- Needed: 80 a year, for an underwater inspection vehicle.
- Job: hold the round camera housing between the two side plates, facing forward, and stop it from turning.
- Datum: the housing's axis, and the rear face of its shoulder.
- Housing: 59.9 mm across behind the shoulder, 62 at the shoulder. It goes in from the front. A cable gland, 13 across its flange, stands out to starboard 7 behind the shoulder, and its neck, 10 across, runs on through a hole in the side plate. A vent plug, 13 across, stands on top 27 behind the shoulder, which leaves 20.5 free for the cradle.
- Plates: inner faces 39 each side of the axis. Each has two blind pockets, 2.5 deep, 20.2 long and 9.2 high, centred 13.5 above and below the axis, and four tapping screws, 10 apart along the vehicle and 25 apart in height. Pockets and screws are centred 10 behind the shoulder. The pockets' corners are drilled out at 3.4, which leaves 4.4 of each end flat.
- Load: a 100 N knock on the dome's tip, 44 ahead of the shoulder, from any side.
- Salt water, and a housing that the depot may take out.

A knock on the dome's tip levers the housing about the cradle's middle: 100 x 54 = 5.4 N m. I make the cradle 20 thick so that it holds the housing over a useful length. It is routed from polypropylene plate, notched on edge and drilled in a jig.

The ring is 70 across with a 60.2 bore, and a broad arm runs to each plate. Each arm ends in two tenons. An upward knock puts 2.7 N m into each plate, or 100 N on each tenon over their 27 spacing. On the 4.4 x 2.5 of flat at a pocket's end that is 9 MPa, which polypropylene stands without the screws' help.

The starboard arm has a notch 14 wide, open at the front. The gland slides into it and fixes the housing's angle. A foot below the ring gives an M4 set screw about 8 of thread, and that one screw keeps the housing from sliding. Slackening it does not yet free the housing: the vent plug behind the ring must come out too, and the gland must be screwed out or the starboard plate taken off.

The part in CadQuery (millimetres):

```python
"""Camera cradle. Origin: on the housing's axis, at the cradle's rear face, 20 behind the housing's shoulder; x to port, y up, z forward.
CRADLE_X and GLAND_X are measured along the vehicle, where the shoulder lies at 71."""

import math
import cadquery as cq

SIDES = (-1, 1)  # starboard, port
PLATE_Y = 39
SLIP = 0.1  # added to the bore's radius; the 59.9 housing then has 0.3 of play
PORT_FLANGE_D = 13
PILOT_D = 2.2  # for ST2.9 tapping screws
TENON_L = 2.5
TENON_NOTCH = 2.2
CRADLE_TENON = (13.5, 9)
CRADLE_X, CRADLE_T, CRADLE_SCREWS = 61, 20, (10, 25)  # camera cradle: middle, thickness, pitch of its screws
CRADLE_R, CRADLE_FOOT = 35, 38
GLAND_X = 64
GLAND_NOTCH = (CRADLE_T - 2 * (GLAND_X - CRADLE_X), PORT_FLANGE_D + 1, 11)  # length, width, depth
CAMERA_D = 60
TENON_Y, SHORT_PILOT = PLATE_Y + TENON_L, 10.7

# a quarter of the arms, with its tenon; a round notch in the shoulder lets the cutter finish the tenon's cheek
middle, width = CRADLE_TENON
cheek, top = middle - width / 2, middle + width / 2
arms = (
    cq.Workplane("XY")
    .lineTo(PLATE_Y, 0)
    .lineTo(PLATE_Y, cheek - 2 * TENON_NOTCH)
    .threePointArc((PLATE_Y - TENON_NOTCH, cheek - TENON_NOTCH), (PLATE_Y, cheek))
    .lineTo(TENON_Y, cheek)
    .lineTo(TENON_Y, top)
    .lineTo(0, top)
    .close()
    .extrude(CRADLE_T)
    .edges("|Z and >X")
    .fillet(0.6)
)
arms = arms.mirror("XZ", union=True).mirror("YZ", union=True)

# a ring's outside with an arm to each side plate
part = cq.Workplane("XY").circle(CRADLE_R).extrude(CRADLE_T).union(arms)
part = (
    part.edges("|Z")
    .filter(lambda e: abs(math.hypot(e.Center().x, e.Center().y) - CRADLE_R) < 0.01)
    .fillet(5)
)

# foot
foot = (
    cq.Workplane("XY")
    .center(0, 5 - CRADLE_FOOT)
    .rect(20, 10)
    .extrude(CRADLE_T)
    .edges("|Z")
    .fillet(1.5)
)
part = part.union(foot)
part = (
    part.edges("|Z")
    .filter(lambda e: abs(abs(e.Center().x) - 10) < 0.01 and -CRADLE_R < e.Center().y < 0)
    .fillet(3.2)
)

# bore
part = part.cut(cq.Workplane("XY").circle(CAMERA_D / 2 + SLIP).extrude(CRADLE_T))

# the gland slides into this notch, and clocks the housing
length, notch_width, depth = GLAND_NOTCH
part = part.cut(
    cq.Workplane("YZ", origin=(-PLATE_Y, 0, CRADLE_T))
    .slot2D(length + notch_width, notch_width, 90)
    .extrude(depth)
)

# pilot holes in the ends of the tenons
for side in SIDES:
    part = part.cut(
        cq.Workplane("YZ", origin=(side * TENON_Y, 0, CRADLE_T / 2))
        .rarray(CRADLE_SCREWS[1], CRADLE_SCREWS[0], 2, 2)
        .circle(PILOT_D / 2)
        .extrude(-side * (SHORT_PILOT + TENON_L))
    )

# tapped hole in the foot, drawn at its major diameter
part = part.cut(
    cq.Workplane("XZ", origin=(0, -CRADLE_FOOT, GLAND_X - CRADLE_X + CRADLE_T / 2))
    .circle(4 / 2)
    .extrude(-12)
)

result = part
```
